In a hand-operated switch, this part joins lever and rotor, snaps them to ON or OFF and stops them there. 30,000 a year, greased, indoors.

Positions count inward from the steel end plate's inner face.
- Rollers: two, opposed, 8 mm across, from 5 to 10 mm. At ON their centres stand 15.3 mm from the axis, pressed by 151 N; the springs add 58 N/mm. They should peak at 45°, 4.7 mm higher, then fall only about 2 mm to OFF, where nothing else brakes the rotor.
- Stops: two opposite pairs of housing faces, between 16.3 and 18.8 mm radius, leaning 30°. They leave 91° of travel and take 23 N m.
- Room for the disc: 0 to 10.3 mm.
- Rotor socket: 10.75 to 18.25 mm. Lever socket: down to 8.75 mm outside the datum. Both have four grooves for teeth 4.5 mm wide, 20 mm over the tips and 14 mm at the root, 80° and 100° apart.
- Angles at ON, seen from the lever: the rollers' line stands 4° clockwise from the middle of the grooves' 100° gaps, and each pair of stop faces is centred at a right angle to that line. The switch turns anticlockwise to OFF.
- An M5 screw holds the lever on.

Disc and splines are all prisms along one axis, so the part is pressed and sintered. The thread is tapped afterwards, and only the disc is hardened, where the rollers run.

Four lobes of 7 mm radius stand 9 mm from the axis. At ON each roller rests in the valley between two of them. At half travel one lobe lifts it to 9 + 7 + 4 = 20 mm, which is 4.7 mm higher, at 422 N.

Falling all the way back would release 2 × (422 + 151) / 2 × 4.66 = 2.7 J into the stops. An arc of 14 mm radius fills the valley on the OFF side, so the rollers drop 1.9 mm and release about 1.4 J.

The other two lobes carry the stop lugs, out to 18.5 mm. Their flanks lean 30° to lie flat on the housing's faces, with about 820 N on each at 23 N m.

The disc is 10 mm thick. The same spline runs out of both sides, 7.5 mm into the rotor's side and 8.9 mm into the lever's.

The model, in CadQuery:

```python
"""Drive cam, at ON. One spline drives the rotor, the other takes the handle and its screw.
z = 0 is the disc's outer face, 0.15 mm inward of the end plate's inner face, and +z points inward."""

from math import radians, tan
import cadquery as cq

TRAVEL = 90
PLAY = 0.15
BODY_L = 147
SPLINE_IN = 7.5
LOBE_AT = 9
LOBE_R = 7
CAM_T = 10
LUG_R = 18.5
CAM_CORNER = 0.5
CAM_ROOM = 0.3
LUG_TIP = 1.5
LUG_H = 4
LUG_FLANK = 30
RAMP_R, RAMP_FROM, RAMP_ANGLE = 14, 15, 75  # a gentle fall to OFF, where no contacts brake the rotor
SPLINE_D, SPLINE_ROOT, SPLINE_W, SPLINE_CORNER = 20, 14, 4.5, 0.6
SPLINE_TEETH = (-40, 40)  # uneven, so that the handle can't go on a quarter turn out of step with the rotor
SCREW_D = 5
SCREW_CORE = 4.2
THREAD_L = 11
DETENT_TILT = 4  # the rollers' line leans this far from the y axis
CAM_X = -BODY_L / 2 + PLAY
BRACKET_T = 2
SHANK_T = 12.5
HANDLE_GAP = 1
SOCKET_FLOOR = 0.5
HANDLE_X = -BODY_L / 2 - BRACKET_T - HANDLE_GAP - SHANK_T / 2
SPLINE_OUT = CAM_X - HANDLE_X - SOCKET_FLOOR


def turn(angle):
    return cq.Location((0, 0, 0), (0, 0, 1), angle)


def stop_lugs(r):
    """Two opposite lugs about the x axis."""
    tip_x, tip_y = LUG_R + CAM_ROOM, LUG_TIP / 2
    foot_x, foot_y = tip_x - LUG_H, tip_y + LUG_H * tan(radians(LUG_FLANK))
    lug = [(foot_x, -foot_y), (tip_x, -tip_y), (tip_x, tip_y), (foot_x, foot_y)]
    points = lug + [(-x, -y) for x, y in lug]
    return cq.Sketch().polygon(points + points[:1]).circle(r, mode="i").clean()


def drive_spline():
    spline = cq.Sketch()
    for angle in SPLINE_TEETH:
        spline = spline.rect(2 * SPLINE_D, SPLINE_W, angle=angle)
    return (
        spline.circle(SPLINE_D / 2, mode="i")
        .circle(SPLINE_ROOT / 2)
        .clean()
        .vertices()
        .fillet(SPLINE_CORNER)
        .reset()
    )


def cam_outline():
    """Four round lobes: two lift the rollers and let them down a ramp to OFF, and two carry the stop lugs"""
    ramp_end = turn(RAMP_ANGLE) * cq.Location((RAMP_R, 0, 0))
    ramp_middle = turn(RAMP_ANGLE / 2) * cq.Location((RAMP_R, 0, 0))
    ramp = (
        cq.Workplane("XY")
        .lineTo(RAMP_R, 0)
        .threePointArc(ramp_middle.toTuple()[0][:2], ramp_end.toTuple()[0][:2])
        .close()
        .val()
    )
    ramps = [
        turn(DETENT_TILT - TRAVEL / 2 + half_turn)
        * cq.Location((LOBE_AT, 0, 0))
        * turn(RAMP_FROM)
        * cq.Location((LOBE_R - RAMP_R, 0, 0))
        for half_turn in (0, 180)
    ]
    # the ramps leave their lobes smoothly here
    blends = [cq.Vector(*(place * cq.Location((RAMP_R, 0, 0))).toTuple()[0]) for place in ramps]
    return (
        cq.Sketch()
        .circle(LOBE_AT)
        .parray(LOBE_AT, TRAVEL / 2 + DETENT_TILT, 360, 360 // TRAVEL)
        .circle(LOBE_R)
        .reset()
        .clean()
        .push(ramps)
        .face(ramp)
        .reset()
        .clean()
        .face(stop_lugs(LUG_R), angle=TRAVEL / 2 + DETENT_TILT)
        .clean()
        .vertices()
        .filter(lambda v: all((v.Center() - blend).Length > 0.01 for blend in blends))
        .fillet(CAM_CORNER)
        .reset()
    )


spline = (
    cq.Workplane("XY", origin=(0, 0, -SPLINE_OUT))
    .placeSketch(drive_spline())
    .extrude(SPLINE_OUT + CAM_T + SPLINE_IN)
)
cam = cq.Workplane("XY").placeSketch(cam_outline()).extrude(CAM_T).union(spline)

roots = [edge for face in cam.faces("|Z").vals() for root in face.innerWires() for edge in root.Edges()]
cam = cam.newObject(roots).fillet(CAM_CORNER)

result = cam.faces("<Z").workplane(origin=(0, 0, -SPLINE_OUT)).cboreHole(SCREW_CORE, SCREW_D, THREAD_L)
```
